Inside a compressor's oil vessel, air must not run straight from inlet to outlet. This part hangs under the lid and makes it go down first, so that oil drops out.

- Datum: the centre of the steel lid's underside.
- Outlet to be enclosed: a 14 mm hole, 17 mm from the centre.
- Inlet: outside the part, 63 mm from the centre. A deflector under it comes within 41.6 mm of the centre and reaches 30 mm down.
- Vessel bore: 162 mm. The oil's surface lies 160 mm down and must not be drawn up.
- 77 l/min of hot air at 10 bar; it should rise toward the outlet at no more than 0.3 m/s.
- No pressure difference to speak of; oil mist up to 110 °C.
- 800 a year. Nothing may flake into the oil.

A plain length of tube does this job: 80 mm outside, 2 mm wall, 90 mm long, sawn from welded S235 tube and welded under the lid.

The bore of 76 mm has 4,540 mm², so the air rises at 0.0013 m³/s / 4,540 mm² = 0.29 m/s. A tube wider than 83 mm would touch the deflector, which is only 1.6 mm away.

The length lies between two limits. The lower edge has to be well below the deflector, or the jet would blow under it; it is 60 mm below. It also has to stay off the oil, and 70 mm remain. The opening there, π · 76 · 70 = 16,700 mm², is over three times the tube's own, so the air turns slowly above the surface.

The wall carries nothing but its own 0.35 kg (44 cm³ of steel). The tube stays bare, as the oil protects it and paint could come off. Tumbling removes the saw's burrs, which could otherwise end up in the oil.

CAD program (OpenSCAD, mm):

```openscad
// Vessel skirt. Shuts the outlet off from the inlet: the air sinks round it, turns, and rises inside at 0.3 m/s. Origin under the lid.

$fn = 96;

SKIRT_D = 80;
SKIRT_WALL = 2;
SKIRT_H = 90;

eps = 0.01;

module hollow(d, z0, z1) {
    translate([0, 0, z0 - eps])
        cylinder(d = d, h = z1 - z0 + 2 * eps);
}

difference() {
    translate([0, 0, -SKIRT_H])
        cylinder(d = SKIRT_D, h = SKIRT_H);
    hollow(SKIRT_D - 2 * SKIRT_WALL, -SKIRT_H, 0);
}
```
